Each of a delivery robot's four castors hangs on a sprung arm that swings up 5.5 degrees from rest. All sizes are from the hinge axis, outward and up. The hinge is a 10 mm bar, which must turn with the arm. It runs in a bracket 43 mm wide between its bush flanges, open outward, 36 mm long about the axis, with a flat roof 11.5 mm up that must stop the arm at rest. The castor has an M10 × 25 stem, 80 mm out, and its head seats 4 mm below the axis. A coil spring of 19 mm diameter presses down at 110 mm, its lower end 1 mm up. Its upper end stands in a fixed cup, whose 30 mm flange has its underside 19 mm up. A 10 mm rubber buffer, 56 mm out with its face 18 mm up, ends the travel. The castor brings up to 350 N upward when the robot rocks onto two of them. Its wheel trails the stem by 30 mm: along the hinge when the robot drives straight, but at times outward when it turns, so this load can act 110 mm out. Yearly need: 12,000.

The arm's levels are all set by its neighbours, so it becomes a stepped bar: 6061 flat, extruded 42.4 mm wide, sawn to 133.5 mm and milled from both faces. Its width leaves 0.6 mm of end play in the bracket and gives the hinge a long bore.

Round the hinge the arm is 18.5 mm high. Its top lies 9 mm up between nose and rib. At 9.5 mm it would just clear the bracket's roof when the arm meets the buffer, but strike the roof's outer edge once the rubber is squeezed by 0.7 mm, and 350 N squeezes its 3 mm further than that. With a bar 10 mm thick outside the rib, the arm's outer end would strike the flange of the spring's cup even sooner, at 0.6 mm, so the bar is thinned from above to 7.5 mm. Together the lower top and the thinner bar leave the rubber 1.8 mm. Whether it stops 350 N at 110 mm within that must be tried; a second buffer beside the first would halve the load on each. A nose inboard of the axis stands 2.5 mm higher and rests under that roof when the castor hangs.

A 6 mm rib at 56 mm meets the buffer. Outside it the arm is 7.5 mm thick. With the rib as support and the wheel swivelled outward, 350 N at 110 mm bends the section at the rib's edge by 350 × 51 = 17.9 N m, or 45 MPa, under a fifth of the alloy's yield strength in temper T6.

The castor's stem screws into an M10 thread through those 7.5 mm, with length left for a locknut. The spring stands in a 19.5 mm pocket, 2.5 mm deep, which is more than the spring's 1.8 mm wire. A 4 mm cross hole takes the pin that locks the bar.

The part in FreeCAD (millimetres):

```python
"""Castor arm. Reaches outward from the hinge's bar, to which it is pinned; its nose rests under the roof of the bracket, here called fork, and its rib meets the buffer."""

import math
import FreeCAD as App
import Part
from FreeCAD import Vector

SIDES = (1, -1)
CHASSIS_Z = 125
ARM_X = 147
EYE_W = 42.4
EYE_D = 19
PIVOT_Z = 104
PIN_D = 10
LEAD_IN = 0.4
CROSS_PIN = (4, 18)
FORK_WEB = 9.5
CASTOR_SWING, BUFFER, BUFFER_X = 5.5, (10, 8.4, 3), 123
SPRING_POCKET = 19.5
CASTOR_H = 100
CASTOR_STEM = 10
CASTOR_HINGE, CASTOR_TAIL, CASTOR_BAR = 80, 30, 7.5  # from the swivel in to the hinge and out to the spring: the lever is the same ahead and in reverse
CASTOR_NOSE, CASTOR_RIB, STEP_R = -4.5, 6, 1
EYE_TOP = 9  # between nose and rib; with the thin bar outside the rib, it lets the buffer be squeezed by 1.8 before metal meets metal
COIL_Z = 105


def tan(degrees):
    return math.tan(math.radians(degrees))


FORK_ROOF = CHASSIS_Z - FORK_WEB - PIVOT_Z
BUFFER_Z = CHASSIS_Z - BUFFER[2]
CASTOR_LOW, COIL_Y, RIB_Y = CASTOR_H - PIVOT_Z, CASTOR_HINGE + CASTOR_TAIL, CASTOR_HINGE + BUFFER_X - ARM_X
CASTOR_ENDS = (-EYE_D / 2 - 2, COIL_Y + SPRING_POCKET / 2 + 2.25)
RIB_Z = (BUFFER_Z - PIVOT_Z) / math.cos(math.radians(CASTOR_SWING)) - (RIB_Y + CASTOR_RIB / 2) * tan(CASTOR_SWING)

r, top, (start, end), near, far = EYE_D / 2, CASTOR_LOW + CASTOR_BAR, CASTOR_ENDS, RIB_Y - CASTOR_RIB / 2, RIB_Y + CASTOR_RIB / 2
section = [(start, -r), (r, -r), (r, CASTOR_LOW), (end, CASTOR_LOW), (end, top), (far, top), (far, RIB_Z), (near, RIB_Z), (near, EYE_TOP),
           (CASTOR_NOSE, EYE_TOP), (CASTOR_NOSE, FORK_ROOF), (start, FORK_ROOF)]
points = [Vector(-EYE_W / 2, y, z) for y, z in section]
arm = Part.Face(Part.makePolygon(points + points[:1])).extrude(Vector(EYE_W, 0, 0))

# inner corners of the steps
steps = [Vector(0, y, z) for y, z in ((r, CASTOR_LOW), (far, top), (near, EYE_TOP), (CASTOR_NOSE, EYE_TOP))]
arm = arm.makeFillet(STEP_R, [e for e in arm.Edges if any((e.CenterOfMass - p).Length < 1e-4 for p in steps)])

down = Vector(0, 0, -1)
arm = arm.cut(Part.makeCylinder(PIN_D / 2, EYE_W, Vector(-EYE_W / 2, 0, 0), Vector(1, 0, 0)))  # H7
for s in SIDES:
    arm = arm.cut(Part.makeCone(PIN_D / 2 + LEAD_IN, PIN_D / 2, LEAD_IN, Vector(s * EYE_W / 2, 0, 0), Vector(-s, 0, 0)))
arm = arm.cut(Part.makeCylinder(CROSS_PIN[0] / 2, EYE_D, Vector(0, 0, r), down))
arm = arm.cut(Part.makeCylinder(CASTOR_STEM / 2, CASTOR_BAR, Vector(0, CASTOR_HINGE, top), down))
arm = arm.cut(Part.makeCylinder(SPRING_POCKET / 2, top - (COIL_Z - PIVOT_Z), Vector(0, COIL_Y, top), down))

result = arm
Part.show(result)
```
